Please design the rib that runs across a welded steel table top above a pair of legs. Datum: table centreline, and the underside of the 10 mm top plate.

The top plate has slots 20.5 x 9 mm at ±200. The 10 mm side plates have inner faces at ±490, with slots 20.5 mm high and 9 mm wide, 45 mm down. Everything must stay within 90 mm of depth.

Three long ribs, up to 8.9 mm thick, cross at 0 and ±400. The table is built face down and they are lowered over this rib. They are cut away from the top plate to 45.25 mm down. Both sets must touch the top plate.

At ±400 sits a leg mounting plate, 120 mm square and 10 mm thick, upper face 79 mm down. Its slots along this rib are 22 x 9 mm, centred 40 mm either side of the crossing. Each leg pushes up with 5.5 kN, and a caught foot pulls 10.4 kN at one slot.

16 mm tie rods pass at ±200, 45 mm down. Quantity: 1000 a year.

A flat web with slots and tabs suits laser cutting, and its straight cut edge can hold the top plate flat. I use 8 mm S355, 980 mm long between the side plates and 90 mm deep.

Tabs 20 mm wide and 5 mm long locate it in the top and sides, with 1.5 mm lead-ins. Three notches open downward, 9 mm wide, and end 45.25 mm above the lower edge. The long ribs' cuts also end 45.25 mm down, so 0.5 mm stays free at the notch floors and both sets reach the plate.

Each leg seat is 122 mm long and 11 mm deep, so the mounting plate lies 1 mm inside the lower edge. Two tabs in the seat enter its slots and fill half its thickness, leaving the rest for a plug weld. On a 20 x 8 mm tab, 10.4 kN is 65 MPa.

Two 50 mm windows let the tie rods through with ample room.

The part in build123d (millimetres):

```python
"""Outer cross rib, drawn flat: x = 0 is the table centreline, y points up, and the top plate's underside is at y = 45."""

from build123d import *

WIDTH = 1000
DEPTH = 100
PLATE_T = 10  # top plate, aprons and mounting plates
RIB_T = 8
WEB_H = DEPTH - PLATE_T  # aprons and ribs stand under the top plate
TAB_W, TAB_L = 20, 5  # tabs end below the outer faces
PLAY = 0.5  # of a tab along its slot, half on each side
RIB_PLAY = 1  # across slots and crossings, for rib plate up to 0.9 over size (EN 10029 class A)
LEAD_IN = 1.5  # on the ribs' tabs and at the mouths of their notches
LEG_X = 400
RIBS_X = (-LEG_X, 0, LEG_X)
BAYS_X = (-200, 200)
WINDOW_D = 50
MOUNT_W, SEAT_DEPTH = 120, 11  # the mounting plates are let into the ribs
PLUG_SPAN, SEAT_PLAY = 80, 2  # two tabs on each rib are plug welded in the mounting plate
INNER_W = WIDTH - 2 * PLATE_T
SLOT_W = RIB_T + RIB_PLAY


def tabbed_strip(length, tabs):
    """Outline of an apron or rib, with tabs that go up into the top plate."""
    Rectangle(length, WEB_H)
    with Locations([(x, WEB_H / 2) for x in tabs]):
        Rectangle(TAB_W, 2 * TAB_L)


length = INNER_W
bays = BAYS_X
crossings = RIBS_X
notch_side = -1
seats = (-LEG_X, LEG_X)

with BuildPart() as web:
    with BuildSketch() as strip:
        tabbed_strip(length, bays)
        Rectangle(length + 2 * TAB_L, TAB_W)  # end tabs
        ends = strip.vertices().group_by(Axis.X)
        chamfer(ends[0] + ends[-1] + strip.vertices().group_by(Axis.Y)[-1], LEAD_IN)  # tab tips
        for x in seats:  # a seat with two tabs for each mounting plate
            with Locations((x, SEAT_DEPTH - WEB_H / 2)):
                Rectangle(MOUNT_W + SEAT_PLAY, SEAT_DEPTH, align=(Align.CENTER, Align.MAX), mode=Mode.SUBTRACT)
                with GridLocations(PLUG_SPAN, 0, 2, 1):
                    Rectangle(TAB_W, 2 * TAB_L)
        with Locations([(x, notch_side * WEB_H / 2) for x in crossings]):
            Rectangle(SLOT_W, WEB_H + PLAY, mode=Mode.SUBTRACT)
        chamfer([v for v in strip.vertices(Select.LAST) if abs(v.Y) > PLAY], LEAD_IN)  # notch mouths
        with Locations([(x, 0) for x in bays]):
            Circle(WINDOW_D / 2, mode=Mode.SUBTRACT)
    extrude(amount=RIB_T)

result = web.part
```
